Each open end of a drone's landing skids needs a plug that keeps out mud and water and is blunt enough not to hurt a shin. The skid is a tube of 50 mm with a 2.5 mm wall, and has two opposite 4.5 mm holes for M4 screws, centred 8 mm from its end. The plug is knocked on kerbs and dragged over ground but carries none of the aircraft's weight; 200 a year are needed, and there are no moulds.

Knocks and scraping suit nylon, which gives and doesn't chip. Without a mould it is turned from black PA6 rod, spigot first.

The spigot is 44.5 mm in a 45 mm bore and 20 mm long, with a 1 mm chamfer to start it. Outside, a 4 mm band matches the tube's 50 mm, and a full half-round of 25 mm radius follows, so no edge is left to catch a leg.

Fitted dry, the cap would stop mud but not water, which creeps through the 0.25 mm left all round the spigot and round each screw in the tube. So it is fitted with a 3 mm bead of neutral-cure silicone round the spigot, against the shoulder, and a dab under each screw's head. Acid-cure silicone would attack the aluminium skid. What squeezes out is wiped off, and the skid stays dry for a day while the rest cures.

Two M4 threads lie 8 mm from the shoulder, opposite each other. A 24 mm bore in the spigot leaves a wall of about 10 mm, which gives an M4x12 screw about 9 mm of thread in soft nylon, and lets the tap run out into the open.

The model, in CadQuery:

```python
"""Skid cap."""

import cadquery as cq

LEG_D = 50
SKID_CAP_D, SKID_CAP_SPIGOT, SKID_CAP_BORE, SKID_CAP_SCREW = 44.5, 20, 24, 8  # fitted with neutral-cure silicone at the shoulder and under the screws' heads
SKID_CAP_HOLE_D = 4  # tapped
SKID_CAP_BAND = 4

cap = (
    cq.Workplane("XZ")
    .moveTo(0, 0)
    .lineTo(SKID_CAP_BORE / 2, 0)
    .lineTo(SKID_CAP_BORE / 2, -SKID_CAP_SPIGOT)
    .lineTo(SKID_CAP_D / 2 - 1, -SKID_CAP_SPIGOT)
    .lineTo(SKID_CAP_D / 2, 1 - SKID_CAP_SPIGOT)
    .lineTo(SKID_CAP_D / 2, 0)
    .lineTo(LEG_D / 2, 0)
    .lineTo(LEG_D / 2, SKID_CAP_BAND)
    .tangentArcPoint((0, SKID_CAP_BAND + LEG_D / 2), relative=False)
    .close()
    .revolve(360, (0, 0), (0, 1))
)

# one drilling across the spigot makes both screw holes
screw_holes = (
    cq.Workplane("XZ", origin=(0, 0, -SKID_CAP_SCREW))
    .circle(SKID_CAP_HOLE_D / 2)
    .extrude(LEG_D / 2, both=True)
)

result = cap.cut(screw_holes)
```
